A battery pack stands on a shelf in front of a small robot's metal chest, and two straps draw it against the wall. This part lies between pack and wall and stops the pack from rattling and chafing.

- Heights count from the shelf's top, widths from the chest's middle.
- The gap between wall and pack is 2 mm.
- The wall is flat from 1.5 mm up. The straps' slots begin at 34.3 mm.
- The pack weighs 120 g. Its lower cells are 57 mm long in all. The upper row is longer, and from 29.7 mm out on each side it has end caps that stand 0.3 mm proud.
- The robot walks and often falls. One a year is needed.

Foam fills the gap and gives a little, so the straps can hold the pack tight without pressing its sleeve on metal. It is cut from 2 mm sheet, the thickness of the gap. An adhesive back sticks it to the wall, so it keeps its height when the pack is lifted out.

The pad is 56 × 30 mm. That width backs almost the whole length of the lower cells and ends before the proud caps of the upper row, which would otherwise ride on it. Centred on the 34.5 mm high pack, the 30 mm height stays on the flat wall, above the shelf's bend and 2 mm below the slots, so the pad needs no cut-outs for the straps. The corners have a 2 mm radius.

CAD program (CadQuery, mm):

```python
"""Battery pad. Foam between the pack and the chest.
Origin: the pad's middle, on the wall's face, 17.25 mm above the shelf's top; +Y is up and +Z points to the pack."""

import cadquery as cq

PACK_PAD = 2

pad = (
    cq.Workplane("XY")
    .rect(56, 30)
    .extrude(PACK_PAD)
    .edges("|Z")
    .fillet(2)
)

result = pad
```
